The cabinet of a laboratory incubator needs a floor, 1,000 a year, that joins two steel side walls with inner faces 645 mm apart and helps carry the loaded cabinet, about 150 kg. Measured from the cabinet's front face and centre line, four M10 levelling feet stand 48 and 578 mm back and 287.5 mm to each side, screwed into 30 mm wide tapped bars that lie across the floor; two 80 mm fans, with screws on a 71.5 mm square, stand 320 mm back and 272 mm to each side and blow air out downward, and no finger may reach their blades. The front frame's 1.5 mm lower flange, flush with the walls' lower edges, slides in underneath and brings four screws, 14 mm back and 266 and 294 mm to each side; the walls' rear returns begin 624 mm back, and an earth lead ends 500 mm back, 240 mm left.

The floor has to tie the walls together, seat the foot bars and let air out. I make it from 1.5 mm DC01 steel, sheared, punched and folded, and coat it with the welded body.

Both sides turn up 21.5 mm and lie flat against the walls, which gives the spot welds a lap. The front edge stays flat and sits 1.5 mm above the walls' lower edges, so the frame's flange can slide under it.

Each fan stands over 49 holes of 6 mm. Its hub and frame cover 13 of them, and its four arms, 4 mm wide, lie across 8 more and take about 22.1 mm² from each, which leaves about 36 x 28.3 - 8 x 22.1 = 840 mm² open. A finger does not pass a 6 mm hole, and the 9.5 mm pitch leaves webs of 3.5 mm. A turret punch makes all 98 with one tool.

The foot holes are 11 mm, because the thread is in the bars above. The four holes for the frame's screws are 3.3 mm, so that 4.2 mm tapping screws cut their thread in the sheet.

The model, in FreeCAD:

```python
"""Base."""

import FreeCAD as App
import Part
from FreeCAD import Vector

T = 1.5
PILOT = 3.3
HALF = 324
BOTTOM = 116
REAR = 625.5
FLOOR = BOTTOM + 2 * T
FOOT_X = 287.5
FOOT_Y = (48, 578)
FAN_X = 272
FAN_Y = 320
FAN_PITCH = 71.5
SHOE_T = 2.5


def pair(x, y, z):
    return [Vector(-x, y, z), Vector(x, y, z)]


def grid(pitch, n):
    steps = [(i - (n - 1) / 2) * pitch for i in range(n)]
    return [Vector(x, y, 0) for x in steps for y in steps]


def each(places, pattern):
    return [place + spot for place in places for spot in pattern]


FOOT_NUTS = pair(FOOT_X, FOOT_Y[0], BOTTOM) + pair(FOOT_X, FOOT_Y[1], BOTTOM + T)
FANS, FAN_HOLES = pair(FAN_X, FAN_Y, FLOOR), grid(FAN_PITCH, 2)
SHOES, SHOE_HOLES = pair(280, 14, BOTTOM - SHOE_T), pair(14, 0, 0)
SILL_SCREWS = each(SHOES, SHOE_HOLES)
BASE_EARTH = Vector(-240, 500, BOTTOM + T)


def holes(places, d, reach=6):
    return [Part.makeCylinder(d / 2, 2 * reach, place - Vector(0, 0, reach)) for place in places]


def fold(points, t, start, end):
    """Sheet with square bends, from start to end along y. The points follow one face, with the metal on their left."""
    face = [Vector(x, start, z) for x, z in points]
    left = [Vector(a.z - b.z, 0, b.x - a.x).normalize() * t for a, b in zip(face, face[1:])]
    back = [p + a + b for p, a, b in zip(face, [Vector()] + left, left + [Vector()])]
    section = Part.Face(Part.makePolygon(face + back[::-1] + face[:1]))
    sheet = section.extrude(Vector(0, end - start, 0))
    middle = Vector(0, (end - start) / 2, 0)
    for p, q, a, b in zip(face[1:], back[1:], left, left[1:]):
        inner, outer = (q, p) if a.cross(b).y < 0 else (p, q)
        for corner, radius in ((inner, t), (outer, 2 * t)):
            edges = [e for e in sheet.Edges if e.CenterOfMass.distanceToPoint(corner + middle) < 0.01]
            sheet = sheet.makeFillet(radius, edges)
    return sheet


x = HALF - T
base = fold([(-x, FLOOR + 20), (-x, BOTTOM + T), (x, BOTTOM + T), (x, FLOOR + 20)], T, 5, REAR - 2 * T)
base = base.cut(
    holes(FOOT_NUTS, 11)
    + holes(SILL_SCREWS, PILOT)
    + holes([BASE_EARTH], 4)
    + holes(each(FANS, FAN_HOLES), 5.5)
    + holes(each(FANS, grid(9.5, 7)), 6)
)

result = base
Part.show(result)
```
